This part insulates a stator's slots and rear coil ends, and carries the coils' terminals. Heights run rearward from the stack's rear face; angles start at a slot with a screw.

- Stack: 24 mm long. Eight poles at 22.5° and every 45°, necks 7 mm wide from radius 25.8 to 34.5. The yoke bulges into each slot, R3.5 about radius 36.5.
- No joint may lie inside a slot; 170 V, 115 °C.
- Coils: 5.2 mm radially, 3.6 mm deep, needle-wound.
- Stack's locating hole: 3 mm, radius 37.4, −135°.
- Sixteen pins, 1 × 7 mm with a 1.08 mm knurl: 35.4 mm out along each pole, 2.5 mm to each side.
- Circuit board: 1.6 mm thick, at height 5.6, with 2 mm holes at radius 35.3, at −45°, −135° and 135°.
- Make 10,000 a year.

With no joint allowed in a slot, one moulding has to line the slots from end to end. The eight liners are 25.5 mm long and stand 1.5 mm out of the far side. They start 1.4 mm thick, and half a degree of draft on each face thins them to just under 1 mm. PA6-GF30 V0 suits the heat.

The coil ends ride on rounded saddles between cheeks 5.6 mm high. The outer cheeks have a 10 mm window, through which each coil's start and finish reach their pins. The pins press 2.2 mm deep into small bosses.

Three posts, as high as the cheeks, carry the board. The 1.8 mm pegs on them fill three corners of a square, so the board can't go on a quarter or half turn out. A 2.8 mm peg on the other side enters the stack's hole and fixes the part's own position.

The part in CadQuery (millimetres):

```python
"""Rear insulator. z = 0 lies on the stack's end, and the liners reach right through the slots. It carries the terminal pins and the circuit board."""

import math
import cadquery as cq

EDGE = 0.4
LEAD_IN = 0.5
TIE_R = 36.5
TIE_ANGLE = -30  # where the motor's cable lies, from the screw's slot; angles "from the cable" run the other way round
DOWEL_R = 37.4
LAM_T, LAMS = 0.5, 48
STACK_L = LAMS * LAM_T
POLES = 8
NECK_W = 7
SHOE_BACK = 25.8  # from the axis
YOKE_IN = 34.5  # from the axis
NOSE_R, NOSE_ANGLE = 3.5, 40  # the yoke swells into every slot, so the tie screws pass between the phases and load both alike
SLOT_R = 0.8
YOKE_R = 1.2
LINER_T, LINER_PLAY, LINER_DRAFT = 1.4, 0.1, 0.5
LINER_OUT = 1.5
SADDLE_H, SADDLE_R = 1.2, 1
RIM_H = 2.6
CHEEK_H, CHEEK_R, CHEEK_WINDOW = 5.6, 2, 10
KEY_PEG_D, KEY_PEG_L, KEY_PEG_ANGLE = 2.8, 3, 105  # for the stack's locating hole: the rear insulator fits the stack in one position
FOOT_W, POST_D, PEG_D, PEG_L, PEG_R = 3.8, 3, 1.8, 3.2, 35.3
PEG_ANGLES = (15, KEY_PEG_ANGLE, 195)  # from the cable; -45, -135 and 135 from the screw's slot: the circuit board fits in one position
PIN_D = 1
PIN_IN = 2.2
PIN_X, PIN_SIDE, PIN_BOSS_H = 35.4, 2.5, 3.2  # start and finish, to each side of the pole's middle
COIL_T = 3.6
POLE_ANGLE = 360 / POLES
LINER_IN = LINER_PLAY + LINER_T
LINER_LIP = NECK_W / 2 + LINER_IN + COIL_T  # from the pole's middle: it backs the coil's outermost layer
POLE_ANGLES = [(k + 0.5) * POLE_ANGLE for k in range(POLES)]  # in the stator's frame


def lean(height, angle):
    """How far a face at this angle moves sideways over this height."""
    return abs(height) * math.tan(math.radians(angle))


def polar(r, angle):
    return r * math.cos(math.radians(angle)), r * math.sin(math.radians(angle))


def turned(point, angle):
    x, y = point
    c, s = polar(1, angle)
    return x * c - y * s, x * s + y * c


def in_stator(angle):
    """An angle from the cable, as it lies in the stator's frame, which starts at the screw's slot."""
    return TIE_ANGLE - angle


def about_z(body, angle):
    return body.rotate((0, 0, 0), (0, 0, 1), angle)


def outline(points, z=0, inset=0):
    """A wire at height z through (x, y) or (x, y, corner radius), with every side moved inwards by the inset."""
    corners = [cq.Vector(p[0], p[1], 0) for p in points]
    before = corners[-1:] + corners[:-1]
    after = corners[1:] + corners[:1]
    side = math.copysign(1, sum(a.cross(b).z for a, b in zip(corners, after)))
    wire = cq.Workplane("XY", origin=(0, 0, z))
    for i, (p, last, corner, following) in enumerate(zip(points, before, corners, after)):
        a, b = (corner - last).normalized(), (following - corner).normalized()
        turn = side * math.atan2(a.cross(b).z, a.dot(b))  # negative in a hollow corner
        half = abs(turn) / 2
        to_centre = (b - a).normalized()
        corner = corner + to_centre * math.copysign(1, turn) * (inset / math.cos(half))
        r = p[2] - math.copysign(1, turn) * inset if len(p) == 3 else 0
        start = corner - a * (r * math.tan(half))
        wire = wire.lineTo(start.x, start.y) if i else wire.moveTo(start.x, start.y)
        if r:
            middle = corner + to_centre * (r / math.cos(half) - r)
            end = corner + b * (r * math.tan(half))
            wire = wire.threePointArc((middle.x, middle.y), (end.x, end.y))
    return wire.close().val()


def slot_side(inset):
    """One side of a winding slot that lies about +X: behind the shoe, up the neck, along the yoke, and over the nose."""
    root, neck = (turned((x, NECK_W / 2 + inset), -POLE_ANGLE / 2) for x in (SHOE_BACK + inset, YOKE_IN - inset))
    apex = TIE_R - (NOSE_R + inset) / math.sin(math.radians(NOSE_ANGLE))
    flank = (YOKE_IN - inset - polar(apex, POLE_ANGLE / 2)[0]) / math.cos(math.radians(NOSE_ANGLE - POLE_ANGLE / 2))
    x, y = polar(flank, -NOSE_ANGLE)
    r = max(SLOT_R - inset, EDGE)
    return [(*root, r), (*neck, r), (apex + x, y, max(YOKE_R - inset, EDGE)), (apex, 0, NOSE_R + inset)]


def mirrored(points):
    """The points, and back along their mirror image about X."""
    return points + [(p[0], -p[1], *p[2:]) for p in reversed(points) if p[1]]


def drafted(section, height, angle=LINER_DRAFT):
    """A moulded wall that grows up or down from its section on z = 0."""
    ends = [outline(section), outline(section, height, lean(height, angle))]
    return cq.Workplane(obj=cq.Solid.makeLoft(ends, True))


def liner_section():
    """The liner of the slot about +X."""
    walls = [mirrored([turned((SHOE_BACK + inset, LINER_LIP), -POLE_ANGLE / 2), *slot_side(inset)]) for inset in (LINER_PLAY, LINER_IN)]
    return walls[0] + walls[1][::-1]


def yoke_section(inset):
    """The room inside the yoke, as if it had no poles."""
    return [(*turned(p[:2], k * POLE_ANGLE), p[2]) for k in range(POLES) for p in mirrored(slot_side(inset)[2:])]


def cheek(x, y0, y1, r):
    """A wall across the pole along +X, which holds the coil's end."""
    wall = drafted([(x, y0), (x + LINER_T, y0), (x + LINER_T, y1), (x, y1)], CHEEK_H)
    return wall.faces(">Z").edges("|X").fillet(r)


def post(d, height, tip=0):
    """A drafted post or peg that grows up or down from z = 0."""
    top = d / 2 - lean(height, LINER_DRAFT)
    end = [(top, height - math.copysign(tip, height)), (top - tip / 2, height)] if tip else [(top, height)]
    return cq.Workplane("XZ").polyline([(0, 0), (d / 2, 0), *end, (0, height)]).close().revolve(360, (0, 0, 0), (0, 1, 0))


def post_foot(reach):
    """A foot along +X, from the rim out over the yoke."""
    return drafted(mirrored([(TIE_R - NOSE_R - LINER_T / 2, -FOOT_W / 3), (reach + FOOT_W / 2, -FOOT_W / 2, SLOT_R)]), RIM_H)


def end_frame(rim_h, outer_cheeks):
    """What carries the coil ends behind the stack; it stands on z = 0."""
    half = NECK_W / 2 + LINER_IN
    saddle = (  # carries the coil over the pole's edge
        cq.Workplane("XY")
        .box(YOKE_IN - SHOE_BACK - LINER_T, 2 * half, SADDLE_H, centered=(False, True, False))
        .edges("|X and >Z")
        .fillet(SADDLE_R)
        .translate((SHOE_BACK + LINER_T / 2, 0, 0))
    )
    pole = saddle.union(cheek(SHOE_BACK + LINER_PLAY, -LINER_LIP, LINER_LIP, CHEEK_R))
    frame = drafted(yoke_section(LINER_PLAY), rim_h).cut(drafted(yoke_section(LINER_IN), rim_h, -LINER_DRAFT))
    for angle in POLE_ANGLES:
        frame = frame.union(about_z(pole, angle))
        for y0, y1 in outer_cheeks:
            frame = frame.union(about_z(cheek(YOKE_IN - LINER_IN, y0, y1, SLOT_R), angle))
    return frame


PIN_PLACES = [turned((PIN_X, y), angle) for angle in POLE_ANGLES for y in (-PIN_SIDE, PIN_SIDE)]  # start and finish of each coil

beside = (CHEEK_WINDOW / 2, LINER_LIP - SLOT_R)
insulator = end_frame(RIM_H, [beside, (-beside[1], -beside[0])])

liner = drafted(liner_section(), -STACK_L - LINER_OUT)
for k in range(POLES):
    insulator = insulator.union(about_z(liner, k * POLE_ANGLE))

for angle in PEG_ANGLES:
    foot = post_foot(DOWEL_R if angle == KEY_PEG_ANGLE else PEG_R)
    peg = post(POST_D, CHEEK_H).union(post(PEG_D + 2 * lean(CHEEK_H, LINER_DRAFT), CHEEK_H + PEG_L, 2 * EDGE))
    insulator = insulator.union(about_z(foot.union(peg.translate((PEG_R, 0, 0))), in_stator(angle)))
insulator = insulator.union(post(KEY_PEG_D, -KEY_PEG_L, LEAD_IN).translate((*polar(DOWEL_R, in_stator(KEY_PEG_ANGLE)), 0)))

for x, y in PIN_PLACES:
    insulator = insulator.union(post(POST_D, PIN_BOSS_H).translate((x, y, 0)))
pin_holes = cq.Workplane("XY", origin=(0, 0, PIN_BOSS_H - PIN_IN)).pushPoints(PIN_PLACES).circle(PIN_D / 2).extrude(PIN_IN)
insulator = insulator.cut(pin_holes)

result = insulator
```
